Upper half of a fold-out rotor arm for a pocket quadcopter. Datum: fold axis x 0, motor axis z 0, arm along +x; mm.
- Lower half: joint at z 0; 1.4 screws at x 12.4 (from above, 6 long) and x 49.6 (from below, 4 long).
- Motor: 8 across, x 15 to 35, sheds 1 W; rubber ring 8 × 0.8 round it at x 20.
- Rotor axis x 42: bush 3 across, z 3.67 to 5.17; gear 7.9 across below it; shaft collar 2.8 across must land at z 5.8. Lift 0.36 N.
- Roof bearing: bore 7.2, from z 5.2 up; 112° swing; two 0.8 leads pass through it.
- Sprung pin along x, up to 11 N: nose 2 × 3 out at the back, collar 3.2 wide at x −2.5, spring end x 4.4, tail x 5.9; travel 0.3 out, 1.5 in.
- Propeller's lowest point: z 6.7.
- 240,000 a year.

I make the arm a tube split along the motor's axis, so motor and pin are laid in from above and this half closes over them. ABS, moulded with 0.95 mm walls, carries the small lift easily.

The tube is 11 mm across. Ribs grip the can with 0.08 mm of pinch and leave air round the rest. Six slots a side over the motor let that air in; they open upward, so the mould needs no slides.

The pod's flat top at z 5.8 is the collar's landing, and the bush presses into a 2.96 mm seat against a shoulder. Both stops for the rotor shaft are therefore in one piece. The upper journal is 7 mm across and 2.5 mm high, hollow to 5 mm for the leads. Ribs in the knuckle seat the pin's collar, guide its stem and limit its travel. A spigot at the far screw and a socket at the near one line up the halves.

CAD program (CadQuery, mm):

```python
"""Upper arm."""

import math
import cadquery as cq

WALL = 0.9
RIB = 1.0
DRAFT = 0.5
PLAY = 0.2
JOURNAL_D, JOURNAL_LONG = 7, 2.5  # upper journal, hollow for the leads
DETENT_WIDE = 2
DETENT_HIGH = 3
DETENT_TAIL = 5.9
DETENT_STEM = 1.7
COLLAR_WIDE = 3.2
COLLAR_X = -2.5
GUIDE_X = 4.4
GUIDE_THICK = 1.2
DETENT_OUT, DETENT_IN = 0.3, 1.5  # the pin's travel outward and inward from its place in the brief
ARM_LONG = 42
ARM_WALL, KNUCKLE_WALL = 0.95, 1.05
KNUCKLE_R, KNUCKLE_LONG, KNUCKLE_UP, KNUCKLE_BORE = 4.75, 7.5, 5, 3.6
ROOT_R, ROOT_FROM = 5.05, 10
TUBE_R, TUBE_FROM, NECK_X, POD_R, POD_FLAT = 5.5, 15.8, 32, 6.2, 5.8
COVER_SEAM, COVER_SEAM_DEEP = 0.6, 0.15  # the groove where the tube steps up from the root
VENTS, VENT_FIRST, VENT_PITCH, VENT_WIDE, VENT_LOW = 6, 18.6, 2.7, 1.2, 3.5
POD_SLOTS = [(ARM_LONG - 3.3, 90), (ARM_LONG - 0.3, 90), (ARM_LONG, 33)]  # x and bearing
EAR_X = 49.6
EAR_R = 2.5
EAR_UP = 3.4
EAR_FLANGE, EAR_BOSS_R = 1, 1.8
ROOT_SCREW_X, ROOT_SCREW_Z = 12.4, 3.7
CRADLES, MOTOR_PINCH = (17.2, 33.5), 0.08
MOTOR_RING_X = VENT_FIRST + VENT_PITCH / 2
MOTOR_RING_GAP = 0.57
RING_GROOVE = 1.1
REGISTER_D, REGISTER_HIGH = 2.9, 0.5  # spigots round both screws locate the halves
MOTOR_D, MOTOR_LONG, MOTOR_X = 8, 20, 35  # the can, and x of its front face
MOTOR_NOSE = 3
MODULE = 0.4
PINION_TEETH = 10
SHIFT = 0.3
PINION_PITCH_R = MODULE * PINION_TEETH / 2
PINION_TIP_R = PINION_PITCH_R + (1 + SHIFT) * MODULE
TIP_CLEAR = 0.35
CROWN_WEB = 0.6
CROWN_FACE = PINION_TIP_R + TIP_CLEAR
CROWN_BACK = CROWN_FACE + CROWN_WEB
SHAFT_HOLE = 1.9
PRESS = 0.04
BUSH_D = 3
BUSH_LONG = 1.5
WASHER_THICK = 0.2
BUSH_Z = CROWN_BACK + WASHER_THICK
SMALL_SCREW = 1.4
PILOT = 0.8


def slab(x0, x1, y0, y1, z0, z1):
    return cq.Workplane("XY", origin=(x0, y0, z0)).box(x1 - x0, y1 - y0, z1 - z0, centered=False)


def post(x, y, z0, z1, d, draft=DRAFT):
    """A round post, d across at z0, that grows toward z1 by the draft (or shrinks, if that is negative)."""
    high = abs(z1 - z0)
    end_r = d / 2 + high * math.tan(math.radians(draft))
    return cq.Workplane(obj=cq.Solid.makeCone(d / 2, end_r, high, cq.Vector(x, y, z0), cq.Vector(0, 0, z1 - z0)))


def rib(x0, x1, y0, y1, z0, z1, draft=DRAFT):
    """A rib of that plan at z0, that grows toward z1 by the draft."""
    long, wide, high, up = x1 - x0, y1 - y0, abs(z1 - z0), math.copysign(1, z1 - z0)
    grow = high * math.tan(math.radians(draft))
    plane = cq.Plane(origin=((x0 + x1) / 2, (y0 + y1) / 2, z0), xDir=(1, 0, 0), normal=(0, -up, 0))
    return cq.Workplane(plane).wedge(
        long, high, wide, -grow, -grow, long + grow, wide + grow, centered=(True, False, True)
    )


def rod(x, long, r):
    """A round bar along the arm, from x onward."""
    return cq.Workplane("YZ", origin=(x, 0, 0)).circle(r).extrude(long)


def barrel(less=0.0):
    """Root, tube and gear pod of an arm as one round body; less makes the room inside."""
    waist, root, tube, pod = KNUCKLE_R - 0.1 - less, ROOT_R - less, TUBE_R - less, POD_R - less
    if less:
        shoulder = [(TUBE_FROM + less - 0.3, root), (TUBE_FROM + less, tube)]
    else:
        floor = root - COVER_SEAM_DEEP
        shoulder = [
            (TUBE_FROM - COVER_SEAM, root),
            (TUBE_FROM - COVER_SEAM + 0.05, floor),
            (TUBE_FROM - 0.05, floor),
            (TUBE_FROM + 0.1, tube),
        ]
    diagonal = pod * math.sqrt(0.5)
    return (
        cq.Workplane("XY")
        .polyline([
            (ARM_LONG + pod, 0), (1, 0), (1, waist), (KNUCKLE_LONG, waist),
            (ROOT_FROM, root), *shoulder, (NECK_X, tube),
        ])
        .spline([(ARM_LONG, pod)], tangents=[(1, 0), (1, 0)], includeCurrent=True)
        .threePointArc((ARM_LONG + diagonal, diagonal), (ARM_LONG + pod, 0))
        .close()
        .revolve(360, (0, 0, 0), (1, 0, 0))
    )


def knuckle(high, long, radius=KNUCKLE_R):
    return (
        cq.Workplane("XY")
        .moveTo(0, -radius)
        .lineTo(long, -radius)
        .lineTo(long, radius)
        .lineTo(0, radius)
        .threePointArc((-radius, 0), (0, -radius))
        .close()
        .extrude(high, taper=DRAFT)
    )


def arm_room():
    """The hollow of an arm half, before its ribs and bosses."""
    return (
        barrel(ARM_WALL)
        .translate((0.01, 0, 0))
        .intersect(slab(0, 60, -10, 10, 0, POD_FLAT - ARM_WALL))
        .union(knuckle(KNUCKLE_UP - KNUCKLE_WALL, KNUCKLE_LONG - 1.5, KNUCKLE_BORE))
    )


def slot(x, bearing, start, low):
    """A cooling slot with round ends, open upward and outward."""
    return (
        cq.Workplane("XY", origin=(start + 4, 0, low + 4))
        .box(8, VENT_WIDE, 8)
        .edges()
        .fillet(VENT_WIDE / 2 - 0.1)
        .rotate((0, 0, 0), (0, 0, 1), bearing)
        .translate((x, 0, 0))
    )


def arm_fittings():
    """Motor cradles, bulkhead, bush seat and screw boss of an arm half."""
    fittings = rib(ROOT_SCREW_X, CRADLES[1], -WALL / 2, WALL / 2, 0, 6)
    for x in (*CRADLES, MOTOR_X + 0.1 + RIB / 2):
        fittings = fittings.union(rib(x - RIB / 2, x + RIB / 2, -6, 6, 0, 6))
    return (
        fittings
        .union(post(ROOT_SCREW_X, 0, 0, 6, REGISTER_D + 2))
        .union(post(ARM_LONG, 0, BUSH_Z + 0.1, 6, BUSH_D + 1.8))
        .intersect(barrel(ARM_WALL / 2))
        .intersect(slab(0, 60, -10, 10, 0, POD_FLAT - 0.4))
        .cut(rod(MOTOR_X - MOTOR_LONG - 0.05, MOTOR_LONG + 0.15, (MOTOR_D - MOTOR_PINCH) / 2))
        .cut(rod(MOTOR_X, 2, MOTOR_NOSE / 2 + 0.1))
    )


def ring_groove():
    return rod(MOTOR_RING_X - RING_GROOVE / 2, RING_GROOVE, MOTOR_D / 2 + MOTOR_RING_GAP)


def detent_ribs():
    """The seat of the pin's collar, the guide of its stem and the stop behind it."""
    top = KNUCKLE_UP - ARM_WALL / 2
    seat, stop, half = COLLAR_X - DETENT_OUT, DETENT_TAIL + DETENT_IN, COLLAR_WIDE / 2 + 0.3
    # lead-ins for the collar and the spring
    lead_in = (
        cq.Workplane("XZ")
        .polyline([(seat - 0.25, 0), (GUIDE_X + 0.25, 0), (GUIDE_X - 0.1, 0.7), (seat + 0.1, 0.7)])
        .close()
        .extrude(half + 1, both=True)
    )
    return (
        rib(seat - GUIDE_THICK, seat, -half, half, 0, top)
        .union(rib(GUIDE_X, GUIDE_X + GUIDE_THICK, -half, half, 0, top))
        .union(rib(stop, stop + 1.2, -1.2, 1.2, 0, 4.1))
        .cut(lead_in)
    )


def detent_bores():
    """The window that guides the pin's flat nose, and the eye of its stem."""
    wide, high = (DETENT_WIDE + PLAY) / 2, (DETENT_HIGH + PLAY) / 2
    eye = rod(GUIDE_X - 0.5, GUIDE_THICK + 0.7, (DETENT_STEM + PLAY) / 2)
    return [slab(-KNUCKLE_R - 1, COLLAR_X, -wide, wide, -high, high), eye]


def bush_seat():
    """A seat with a lead-in and a shoulder, and the shaft's hole behind it."""
    r, end = (BUSH_D - PRESS) / 2, BUSH_Z + BUSH_LONG
    return (
        cq.Workplane("XZ", origin=(ARM_LONG, 0, 0))
        .polyline([
            (0, BUSH_Z), (r + 0.3, BUSH_Z), (r, BUSH_Z + 0.3), (r, end),
            (SHAFT_HOLE / 2, end), (SHAFT_HOLE / 2, 7), (0, 7),
        ])
        .close()
        .revolve(360, (0, 0, 0), (0, 1, 0))
    )


def ear(high):
    return (
        cq.Workplane("XY", origin=(EAR_X - 1, 0, 0))
        .slot2D(2 + 2 * EAR_R, 2 * EAR_R)
        .extrude(high, taper=1)
        .faces(">Z")
        .edges()
        .fillet(0.3)
        .union(post(EAR_X, 0, EAR_UP, 0, 2 * EAR_BOSS_R, 1))
        .union(rib(EAR_X - 4, EAR_X, -EAR_BOSS_R + 0.3, EAR_BOSS_R - 0.3, EAR_UP, 0, 1))
    )


def root_screw_well():
    return post(ROOT_SCREW_X, 0, ROOT_SCREW_Z, 7, 2.9, 1)


def make_upper_arm():
    slope = cq.Plane(origin=(KNUCKLE_LONG, 0, KNUCKLE_UP), xDir=(0, 1, 0), normal=(1, 0, 0.45))
    root = knuckle(KNUCKLE_UP, KNUCKLE_LONG + 1.5).cut(cq.Workplane(slope).rect(30, 30).extrude(10))
    journal = cq.Workplane("XY", origin=(0, 0, KNUCKLE_UP)).circle(JOURNAL_D / 2).extrude(JOURNAL_LONG)
    arm = (
        barrel()
        .intersect(slab(0, 60, -10, 10, 0, POD_FLAT))
        .union(root)
        .union(ear(EAR_FLANGE))
        .union(journal.faces(">Z").edges().chamfer(0.4))
        .cut(arm_room())
        .cut(post(0, 0, 0, 9, JOURNAL_D - 2 * ARM_WALL, -DRAFT))
        .union(arm_fittings())
        .union(detent_ribs())
        .union(post(EAR_X, 0, 0, -REGISTER_HIGH, REGISTER_D, -3))
    )
    cuts = [
        bush_seat(),
        ring_groove(),
        root_screw_well(),
        post(ROOT_SCREW_X, 0, 0, 4, SMALL_SCREW + PLAY, -DRAFT),
        *detent_bores(),
        post(ROOT_SCREW_X, 0, 0, REGISTER_HIGH + 0.1, REGISTER_D + PLAY, -3),
        post(EAR_X, 0, -REGISTER_HIGH, EAR_UP - 0.65, PILOT * SMALL_SCREW, -0.25),
    ]
    for side in (-1, 1):
        cuts += [slot(VENT_FIRST + k * VENT_PITCH, side * 90, 1.1, VENT_LOW) for k in range(VENTS)]
        cuts += [slot(x, side * bearing, 3.2, 2) for x, bearing in POD_SLOTS]
    for tool in cuts:
        arm = arm.cut(tool)
    return arm


result = make_upper_arm()
```
